The slanted bar on top of a show figure's aerial.

- Datum: the centre of the mast's top face, 1,160 mm above the floor.
- The mast is a foam tube 24 mm in diameter. A threaded M8 rod comes out of it and ends 15.5 mm above the datum.
- The figure's full height must be between 1,190 and 1,210 mm.
- The bar rises to the front and falls to the rear, past the mast.
- Load: a visitor knocks it sideways with 50 N. The rod takes that; the bar must pass it on and cover the rod's end.
- Nothing hard or sharp may face a hand.
- Rain and sun.
- 20 a year.

A hand may hit this piece first, so it is soft: closed-cell EVA foam, 150 kg/m³, glued to mast and rod, sealed and painted.

It is 24 mm wide, the same as the mast. The underside has a flat about 27 mm long over the mast, so the mast is supported from front to back before the bar slopes down to the rear. The front corner rises 37 mm above the datum, which makes the figure 1,197 mm tall.

An 8.2 mm hole, 20 mm deep, takes the rod with 0.1 mm of glue all round. At least 8 mm of foam remains between the hole and the sloping top, so the steel end can't be felt as an edge.

The side edges are rounded by 2 mm and the profile's corners by 3 to 12 mm. Half of the outline is routed from each side, and the hole is drilled in a jig.

The part in build123d (millimetres):

```python
"""Vane. The origin is at floor level, z up and -y to the front; the brief's datum, the centre of the mast's top face, is at (0, 88, 1160)."""

import math
from build123d import *

MIN_Z = (Align.CENTER, Align.CENTER, Align.MIN)
AERIAL_D = 8
GLUE = 0.1
MAST_Y = 88
MAST_TOP = 1160
VANE = ((73, MAST_TOP, 3), (104, MAST_TOP, 12), (148, 1139, 6), (157, 1157, 6), (72, 1199, 6), (61, 1180, 6))
VANE_W = 24


def outline(corners):
    """A polygon through (u, v) or (u, v, radius of that corner)."""
    if sum(a[0] * b[1] - a[1] * b[0] for a, b in zip(corners, [*corners[1:], corners[0]])) < 0:
        corners = corners[::-1]
    points, turns = [Vector(c[:2]) for c in corners], []
    for k, corner in enumerate(corners):
        here, radius = points[k], corner[2] if len(corner) > 2 else 0
        before, after = (points[k - 1] - here).normalized(), (points[(k + 1) % len(points)] - here).normalized()
        reach = radius / math.tan(math.radians(before.get_angle(after)) / 2)
        turns.append((here + before * reach, here + after * reach, -before))
    with BuildSketch(mode=Mode.PRIVATE) as shape:
        with BuildLine():
            for (start, end, way), following in zip(turns, [*turns[1:], turns[0]]):
                if (end - start).length > 1e-6:
                    TangentArc(start, end, tangent=way)
                Line(end, following[0])
        make_face()
    return shape.sketch


def face_edges(part, axis, end=-1):
    return part.faces().sort_by(axis)[end].edges()


with BuildPart() as vane:
    extrude(Plane.YZ * outline(VANE), VANE_W / 2, both=True)
    fillet(face_edges(vane, Axis.X) + face_edges(vane, Axis.X, 0), 2)
    with Locations((0, MAST_Y, MAST_TOP)):  # for the aerial rod
        Cylinder(AERIAL_D / 2 + GLUE, 20, align=MIN_Z, mode=Mode.SUBTRACT)

result = vane.part
```
